Four of these carry the cargo tower of a delivery robot above its base.

- Each stands on a 3 mm steel deck and bears a 6 mm steel plate 66 mm higher. Both sheets have 6.6 mm holes on the column's axis, and can be reached with a key from their far sides only.
- The four stand in a rectangle, 300 mm across and 87 mm front to back.
- On its way up each passes a 21.5 mm hole in a plastic cover.
- The tower reaches 756 mm above the upper plate's underside and should stand plumb without shims.
- Worst load, with a full drawer open and a guest leaning on the middle of it: 550 N down on a rear column, 300 N up on a front one.
- 8,000 a year, indoors, hidden.

Length matters more than strength. Over a base of 87 mm, a column 0.1 mm too long would move the tower's top by 0.1 × 756 / 87 = 0.9 mm. So I make a plain round bar, sawn and then faced at both ends to 66 mm.

The diameter is 20 mm, the most that passes the 21.5 mm hole with some play. After the 0.8 mm chamfers it still gives a seat 18.4 mm across, which spreads the load on the thin deck. The stress is tiny: 550 N on about 290 mm² beside the threaded hole is 2 MPa. Aluminium is ample, and it cuts fast.

Each end has an M6 thread 15 mm deep, in a hole of 19. The two holes do not meet, and the screws come from outside each sheet, where the key reaches. Both ends are alike, so the column cannot go in upside down.

The model, in CadQuery:

```python
"""Neck column."""

import cadquery as cq

END_TAP = {4: (3.3, 9, 12), 5: (4.2, 12, 15), 6: (5, 15, 19)}  # tap drill, depth of thread and of hole
ROD_CHAMFER = 0.8
DECK_Z, DECK_T = 205, 3
DECK_TOP = DECK_Z + DECK_T
NECK_Z, COLUMN_D = 274, 20
COLUMN_L = NECK_Z - DECK_TOP


def tapped_end(body, end, d):
    core, thread, hole = END_TAP[d]
    return body.faces(end).workplane().cboreHole(core, d, thread, hole)


d = COLUMN_D
length = COLUMN_L
foot = 6
head = 6

rod = cq.Workplane("XY").circle(d / 2).extrude(length).faces("|Z").edges().chamfer(ROD_CHAMFER)
rod = tapped_end(rod, "<Z", foot)
rod = tapped_end(rod, ">Z", head)

result = rod
```
